This window forms the face of a 550 g toy robot: it must let two lit eyes shine through, hide what lies behind them when they are off, and survive a 1 m fall onto a hard floor. Depths count from the head's curved skin and ovals are taken 17 mm behind its foremost point: the surrounding frame has an opening of 105.4 x 70.2 mm and a back face at 3.5 mm, the eyes' light guides end at 1.7 mm, and a supporting mask of 108.6 x 73.4 mm bears from behind at 4.9 mm. Inside this rim the mask rises to 1.9 mm over an oval of 101.8 x 66.6 mm, and there it closes the 3 mm hole that the face shows 25.5 mm below its centre. We need 50,000 a year, and none may come out at a pull of 70 N.

The fall is worth 0.55 × 9.81 × 1 = 5.4 J, and it may land on this part alone. Polycarbonate takes such a blow where clear acrylic would tend to crack, and a smoke tint hides the mask yet passes the eyes' light.

I mould it as a shallow tray. The face is 1.6 mm thick, which leaves 0.1 mm to the light guides, so the eyes look as if they lie in the surface. A 1.5 mm skirt runs back through the frame with 0.1 mm of play. It ends in a 1.2 mm flange that reaches 1.8 mm behind the frame, so the lens cannot be pulled out forward, and the mask's rim supports it from behind. Polycarbonate tends to crack from a sharp corner under a blow, so the inside corners where the skirt meets the face and the flange have a 0.5 mm radius. These corners open to over 120°, so the radius fills them by less than 0.08 mm and clears frame and mask. The gate sits on this hidden flange, off the polished face. A 3 mm hole lies 25.5 mm below the centre.

The model, in CadQuery:

```python
"""Face lens, placed as in the robot: the front looks toward -Y, with the skin's foremost point at y = -55,
and z counts up from the floor, with the face's centre at x = 0, z = 158.5."""

import math
import cadquery as cq

THIN_WALL = 1.6
DRAFT = 1
PLAY = 0.1
HEAD_Z, HEAD_HALF, HEAD_UP, HEAD_DOWN = 157.5, 67.5, 62.3, 52
HEAD_DEEP = 55
FACE_Z, FACE_HALF, FACE_HIGH, FACE_Y = 158.5, 52.7, 35.1, -38
FACE_HOLE = 3
FACE_HOLE_Z = 133
BEZEL_BACK = 3.5
LENS_BACK = 4.8
CORNER = 0.5  # radius of the inside corners, from which polycarbonate would crack if they were sharp


def lean(length):
    return length * math.tan(math.radians(DRAFT))


def closed(points):
    edge = cq.Edge.makeSpline(
        [cq.Vector(*p) for p in points], periodic=True, parameters=list(range(len(points) + 1))
    )
    return cq.Wire.assembleEdges([edge])


def head(depth):
    sections = []
    for k in range(-8, 9):
        x, size = (HEAD_HALF - depth) * math.sin(math.radians(9.5 * k)), math.cos(math.radians(9.5 * k))
        sections.append(closed([
            (
                x,
                (HEAD_DEEP - depth) * size * math.cos(j * math.pi / 12),
                HEAD_Z + ((HEAD_UP if j < 12 else HEAD_DOWN) - depth) * size * math.sin(j * math.pi / 12),
            )
            for j in range(24)
        ]))
    return cq.Workplane(obj=cq.Solid.makeLoft(sections))


def face_oval(grow):
    """The black face's outline, drawn along y."""
    length = 50
    half_x, half_z = FACE_HALF + grow - lean(22), FACE_HIGH + grow - lean(22)
    return (
        cq.Workplane(cq.Plane(origin=(0, FACE_Y - 22, FACE_Z), xDir=(1, 0, 0), normal=(0, 1, 0)))
        .ellipse(half_x, half_z)
        .workplane(offset=length)
        .ellipse(half_x + lean(length), half_z + lean(length))
        .loft(ruled=True)
    )


def face_cap(depth, grow):
    return head(depth).intersect(face_oval(grow))


hole = cq.Workplane("XZ", origin=(0, FACE_Y + 5, FACE_HOLE_Z)).circle(FACE_HOLE / 2).extrude(20)

lens = (
    face_cap(0, -PLAY)
    .union(face_cap(BEZEL_BACK + PLAY, 1.8))
    .cut(head(LENS_BACK))
    .cut(face_cap(THIN_WALL, -THIN_WALL))
    .cut(hole)
)

# Four faces follow the head's skin, and each has an opening: front, inside of the face, front of the flange and back
skins = sorted((f for f in lens.faces().vals() if f.innerWires()), key=lambda f: f.Center().y)
inside, flange = skins[1:3]
corners = inside.outerWire().Edges() + flange.innerWires()[0].Edges()
lens = lens.newObject(corners).fillet(CORNER)  # where the skirt meets face and flange

result = lens
```
